Splashes must stay out between a robot wrist's housing and its plastic cap. Datum: the joint's centre, z along its axis.

1. The housing's wall at the rim runs from about radius 36 to 38.5. Seen from the side, the rim climbs in an arc from z = 6.7 on one side, through 22, to 42.3 on the other, both at radius 38.5.
2. The cap has a rib 1 mm wide, at radius 36.9 to 37.9, that follows the rim 3.2 mm above it. This distance varies by 0.4 mm either way. Beside the rib the cap is 4.3 mm above the rim.
3. The cap's edge surrounds the seal at radius 39.1 on the low side, narrowing to 38.7 on the high side.
4. The cap is held by only three small screws, and comes off for service.
5. IP54, indoors.
6. 18,000 a year.

The rim climbs some 36 mm across a 77 mm barrel. A ring cut from flat sheet would have to be bent into place and would lift at the steep parts, so the gasket is moulded to the curve and lies still while the cap goes on.

Its height follows from the gap. At 4 mm free and 3.2 mm under the rib it is squeezed by a fifth. With 0.4 mm of variation either way that stays between 10 and 30%, so it neither leaks nor needs much force. Soft EPDM suits the three small screws, which only have to press a 1 mm rib into it.

The ring fills the width from radius 36 to the cap's edge, and narrows with it toward the high side. Its outer edge sits against the cap's edge, which centres it, and no groove in the housing or glue is needed.

The model, in CadQuery:

```python
"""Small gasket."""

import math
import cadquery as cq

SMALL = dict(r=38.5, rim=(6, 22, 42), top=56)
SLIP = 0.02
BEAD = 1.4
BEAD_DRAFT = 0.6
GASKET = 4
GASKET_WIDTH = 2.5


def lean(length, degrees):
    return length * math.tan(math.radians(degrees))


def over_rim(j, lift=0.0, reach=30):
    """Side view of all that lies above a housing's rim, which sweeps up toward the port."""
    low, mid, high = (z + lift for z in j["rim"])
    x = j["r"] + 2
    return (
        cq.Workplane("XZ")
        .moveTo(-x, low)
        .threePointArc((0, mid), (x, high + 1.5))
        .lineTo(x + reach, high + 1.5)
        .lineTo(x + reach, j["top"] + reach)
        .lineTo(-x - reach, j["top"] + reach)
        .lineTo(-x - reach, low)
        .close()
    )


def skirt(j, inset):
    low, r, top = j["rim"][0] - 2, j["r"] + 0.6 + BEAD - inset, j["top"]
    return cq.Workplane("YZ").polyline([(0, low), (r, low), (r - lean(top - low, BEAD_DRAFT), top), (0, top)]).close()


def gasket(j):
    return (
        skirt(j, BEAD + SLIP).revolve(360, (0, 0, 0), (0, 1, 0))  # the cap's bead centres it
        .cut(cq.Workplane("XY").circle(j["r"] - GASKET_WIDTH).extrude(j["top"]))
        .intersect(over_rim(j).extrude(2 * j["r"], both=True))
        .cut(over_rim(j, GASKET).extrude(2 * j["r"], both=True))  # at its free height
    )


result = gasket(SMALL)
```
